Design the foot on which a suction pool cleaner rests and round which its sweeping disc turns. Heights are from the floor.

- It fits by hand, without tools, on a rigid spigot whose end is at 12 mm. The spigot has a 78 mm bead with a square upper shoulder at 14.5 mm. Above that it is 74.4 mm across, up to 18.5 mm.
- The disc has an 84.4 mm hole and an edge 4.2 mm thick, with its underside at about 10.9 mm. It turns freely and must not come off.
- When the running cleaner is lifted, suction on the disc pulls the foot down with up to 40 N.
- 4.5 m³/h of water with 5 mm grit comes in along the floor under the disc and goes up the spigot.
- It slides on liners and tiles in chlorinated water without marking them.
- 30,000 a year.

It has to stretch on, grip and slide without scratching, so I mould it in TPU.

The bore is 1 mm smaller in diameter than the spigot, and a ledge inside hooks over the bead's shoulder. Going on, the 73.4 mm grip stretches by 6 % over the bead. The hook should hold more than 40 N, but that needs a pull test.

A groove 5 mm wide leaves the disc 0.8 mm of end play. Stretched on the spigot, its floor is 83 mm across, 0.7 mm clear of the disc's hole all round. A continuous lip keeps the disc down from above.

Underneath, six lugs carry the disc and rest on the floor. The channels between them are 10 mm high and give 1,700 mm², so the water passes at about 0.7 m/s and 5 mm grit goes through. The lugs are cored out from the sole to keep the sections even. Slides form the groove, and the hook strips off its core.

The part in FreeCAD (millimetres):

```python
"""Foot pad. Stretched over the skirt's spigot. The disc turns between its lip and its lugs, and water enters between the lugs."""

import FreeCAD as App
import Part
from FreeCAD import Vector

WALL, PLAY = 2.5, 0.25
SPIGOT_R, SPIGOT_Z, BEAD = 38, 12, 1  # carries the foot pad
BEAD_TOP, PAD_SEAT_R = SPIGOT_Z + 2.5, 37.2  # the pad hooks behind the bead's square shoulder, against the disc's suction
PAD_LUGS, PAD_LUG, PAD_CHANNEL_H = 6, (12, 9), 10  # the channels between the lugs give the water 1700 mm2
PAD_MOUTH_R, PAD_GROOVE_R, PAD_R, PAD_STRETCH = 33, 41, 48, 0.5  # drawn as moulded; the spigot stretches its radius by PAD_STRETCH
PAD_GROOVE_Z, PAD_GROOVE_W, PAD_H = PAD_CHANNEL_H + 0.5, 5, 18.5


def profile(*points):
    """A closed outline of straight lines; as (radius, z) it is a section to revolve."""
    corners = [Vector(r, 0, z) for r, z in points]
    return Part.Face(Part.makePolygon(corners + corners[:1]))


def prism(ellipse, height):
    """An upright prism on a whole ellipse."""
    return Part.Face(Part.Wire(ellipse.toShape())).extrude(Vector(0, 0, height))


def polar(shape):
    """One copy of the shape for each lug."""
    return [shape.rotated(Vector(0, 0, 0), Vector(0, 0, 1), i * 360 / PAD_LUGS) for i in range(PAD_LUGS)]


groove_top, hook = PAD_GROOVE_Z + PAD_GROOVE_W, BEAD_TOP + PLAY
grip, recess = PAD_SEAT_R - PAD_STRETCH, SPIGOT_R + BEAD - PAD_STRETCH
part = profile((PAD_MOUTH_R, PAD_CHANNEL_H), (PAD_GROOVE_R, PAD_CHANNEL_H), (PAD_GROOVE_R, groove_top), (PAD_R, groove_top),
               (PAD_R, groove_top + 1), (PAD_R - 1, PAD_H), (grip + 1.5, PAD_H), (grip, PAD_H - 1.3), (grip, hook),
               (recess, hook), (recess, SPIGOT_Z), (PAD_MOUTH_R, SPIGOT_Z)).revolve(Vector(0, 0, 0), Vector(0, 0, 1), 360)

# drawn on the -x side, clear of the cylinder's seam
lug = prism(Part.Ellipse(Vector(-PAD_R - PAD_LUG[0], 0, 0), Vector(-PAD_R, -PAD_LUG[1], 0), Vector(-PAD_R, 0, 0)), PAD_GROOVE_Z)
lug = lug.common(Part.makeCylinder(PAD_R - 0.5, PAD_GROOVE_Z))
part = part.fuse(polar(lug)).removeSplitter()

# the lugs are cored out from the sole
core_r = PAD_R - 5.7
core = prism(Part.Ellipse(Vector(-core_r, 5, 0), Vector(-core_r - 3, 0, 0), Vector(-core_r, 0, 0)), PAD_GROOVE_Z - WALL)
part = part.cut(polar(core))

result = part
Part.show(result)
```
